- The pin stands on a crank in a hand-operated switch, 22 mm from the shaft's axis, and pushes a sliding link.
- Crank: 3 mm steel plate, reaching 5.2 mm round the pin's centre. Its hole can be shaped to suit.
- Link: 3 mm hardened steel, 0.3 mm in front of the crank. Its window is 16 mm wide along the travel, and the link must be able to run 11 mm ahead of the pin. Turned the other way, the pin idles inside an arc of 24.7 mm radius about the shaft.
- Room: a fixed plate lies 3.5 mm in front of the crank's front face. A slider passes 1.3 mm behind its rear face.
- Load: 100 N at 100 mm on the handle is 10 Nm. The smallest lever to the link is 15.6 mm, so the pin takes 640 N sideways.
- Greased, in a dry cabinet, for 8,000 operations.
- 40,000 a year.

The window is 16 mm wide and the link needs 11 mm of free run, which leaves 5 mm for the pin. On its 22 mm radius it then clears the idle arc by 0.2 mm.

The pin is 3.1 mm long. It ends 0.2 mm short of the link's front face and 0.4 mm from the fixed plate. With its 0.3 mm rounded edge, 2.5 mm of full diameter bears on the link. The window's side is flat, so this is line contact: 640 N / 2.5 mm = 256 N/mm. On the pin's 2.5 mm radius, with 115,400 MPa as the contact modulus of steel on steel, the peak pressure is √(256 x 115,400 / (π x 2.5)) = about 1,940 MPa. That would dent soft steel. A case of about 60 HRC, 0.3 mm deep, bears it.

Behind a flat shoulder, a 4 mm tenon goes through the crank and is riveted into a countersink, opening out to 5.8 mm. It finishes flush, because the slider passes close behind. The load acts 1.55 mm from the shoulder, so the tenon sees 640 x 1.55 / 6.3 mm³ = about 160 MPa in bending.

At 40,000 a year it is cold headed from 4 mm wire of 16MnCr5, in one blow. The pin is case hardened because it slides on a hardened edge. The tenon must be soft, or it cracks when it is riveted. Stop-off paste keeps the carbon out of it, and after hardening its end is annealed by induction, while a cooled collet holds the pin and keeps it hard.

CAD program (CadQuery, mm):

```python
"""Crank pin, drawn as riveted. z = 0 is the crank's front face; CRANK_FRONT and LINK_FRONT serve only for the distance between the two faces."""

import cadquery as cq

TENON = 4
TENON_HEAD = 5.8
THICK = 3
CRANK_PIN = 5
CRANK_FRONT = -5.5
LINK_FRONT = -2.2

sink, length = (TENON_HEAD - TENON) / 2, LINK_FRONT - CRANK_FRONT - 0.2

result = (
    cq.Workplane("XZ")
    .polyline([
        (0, -THICK),
        (TENON_HEAD / 2, -THICK),
        (TENON / 2, sink - THICK),
        (TENON / 2, 0),
        (CRANK_PIN / 2, 0),
        (CRANK_PIN / 2, length),
        (0, length),
    ])
    .close()
    .revolve(360, (0, 0, 0), (0, 1, 0))
    .faces(">Z")
    .edges()
    .fillet(0.3)
)
```
